- Leads liquid out through the top of a spray tank to the pump beside it.
- Datum: the tank's outer surface, flat here, HDPE, 4 mm thick, with an 18 mm hole.
- Below: an HDPE suction tube, 12 mm outside and 8 mm inside, hangs down to near the tank's floor.
- Above: the pump's inlet elbow plugs in with a 12 mm stem, 10 mm long, that has its own O-ring. The elbow's shoulder sits 14 mm above the datum and is 28 mm across.
- Flow 3.5 l/min under suction; any air leak stops the pump drawing.
- The elbow is pulled out for service; the tube stays.
- Copper and lime residues. 50 a year.

An air leak is the main danger, so I want no threads or gaskets towards the tank. The boss is turned from HDPE, the tank's own material, and spin-welded to it; the suction tube is fused into its lower end.

A 17.7 mm spigot goes into the tank's hole. Above it a 26 mm flange gives the weld a ring 4 mm wide round the hole. The flange is the full 14 mm high, so the elbow's shoulder rests on its top.

Each end has a socket 12 mm deep. The upper one is 12 mm wide and takes the 10 mm stem with 2 mm to spare, and its mouth is chamfered so that the O-ring isn't cut. The lower one reaches down to 16 mm below the surface, with 3.1 mm of wall round it. It is bored 11.5 mm, 0.5 mm under the tube, so that the melted faces are pressed together: in a 12 mm bore nothing would press them, and the joint could let in air. Between them an 8 mm bore, 6 mm long, matches the tube's inside and forms a stop for it.

The model, in FreeCAD:

```python
"""Pickup boss. Takes the dip tube from below and the pump's elbow from above; z = 0 on the tank's outer surface."""

import FreeCAD as App
import Part
from FreeCAD import Vector

LEAD_IN = 0.5
PICKUP_HOLE = 18
PICKUP_H = 14
DIP_TUBE = (12, 2, 178)
HOSE_BORE = 8


def half(*points):
    """Half of a turned piece's section, as (radius, z)."""
    corners = [Vector(r, 0, z) for r, z in points]
    return Part.Face(Part.makePolygon(corners + corners[:1]))


PICKUP_DOWN, PICKUP_SOCKET = 16, 12
TUBE_TIGHT = 0.5  # the lower socket is so much smaller than the tube, to press the melted faces together

spigot, socket, bore, flange = PICKUP_HOLE / 2 - 0.15, DIP_TUBE[0] / 2, HOSE_BORE / 2, PICKUP_HOLE / 2 + 4
fused = socket - TUBE_TIGHT / 2
boss = half((fused, -PICKUP_DOWN), (spigot - LEAD_IN, -PICKUP_DOWN), (spigot, LEAD_IN - PICKUP_DOWN), (spigot, 0), (flange, 0), (flange, PICKUP_H - 1), (flange - 1, PICKUP_H),
            (socket + LEAD_IN, PICKUP_H), (socket, PICKUP_H - LEAD_IN), (socket, PICKUP_H - PICKUP_SOCKET), (bore, PICKUP_H - PICKUP_SOCKET),
            (bore, PICKUP_SOCKET - PICKUP_DOWN), (fused, PICKUP_SOCKET - PICKUP_DOWN)).revolve(Vector(0, 0, 0), Vector(0, 0, 1), 360)

result = boss
Part.show(result)
```
